Six of these braces are needed a year, two for each moving platform, where they hold up the foot of a post that hangs under the middle of a beam. Measured from the beam's middle and its underside, the post's side face is 35 mm out, and the brace's axis must meet it 335 mm down; the upper end may land anywhere on the underside, which is 90 mm wide and flat to 730 mm out. The post brings up to 12 kN downward, shared by the pair.

The free choice is the slope. At 45° the brace would land 370 mm from the middle and leave half the beam unsupported. At 30° it lands 615 mm out, near the beam's end, and its 100 mm long footprint still stays on the flat.

The flatter slope costs force: each brace pulls with 6 / sin 30° = 12 kN. A 50 × 50 × 3 mm hollow section in mild steel has 541 mm², so the stress is 22 MPa, which leaves room for weld fatigue. It also leaves 20 mm of the beam's underside free on each side for the welds.

The brace is sawn to 670 mm along its axis, with a 30° mitre for the post and a 60° one for the beam. Both ends then sit flat, with no notching or end plates.

The part in CadQuery (millimetres):

```python
"""King brace, lying along x about the middle of its axis: the post's end is at -x, and y is the side that faces up when fitted.

KING_BRACE_Z is measured from the beam's top, 90 mm above its underside.
"""

import math
import cadquery as cq


def sin(degrees):
    return math.sin(math.radians(degrees))


def tan(degrees):
    return math.tan(math.radians(degrees))


FRAME_BOX = (90, 90, 3)
KING_BRACE_BOX = (50, 50, 3)
KING_BRACE_Z = -425
KING_BRACE_ANGLE = 30

KING_BRACE_L = (-KING_BRACE_Z - FRAME_BOX[1]) / sin(KING_BRACE_ANGLE)
w, h, wall = KING_BRACE_BOX
length = KING_BRACE_L
start = KING_BRACE_ANGLE
end = KING_BRACE_ANGLE - 90

# A hollow section with corners of twice its wall.
stock = length + 2 * w
bore = (
    cq.Workplane("XY")
    .box(stock, w - 2 * wall, h - 2 * wall)
    .edges("|X")
    .fillet(wall)
)
bar = cq.Workplane("XY").box(stock, w, h).edges("|X").fillet(2 * wall).cut(bore)

# The side view between the two mitres, taller than the bar.
mitres = (
    cq.Workplane("XY")
    .polyline(
        [
            (-length / 2 - w * tan(start), -w),
            (length / 2 - w * tan(end), -w),
            (length / 2 + w * tan(end), w),
            (-length / 2 + w * tan(start), w),
        ]
    )
    .close()
    .extrude(h, both=True)
)

result = bar.intersect(mitres)
```
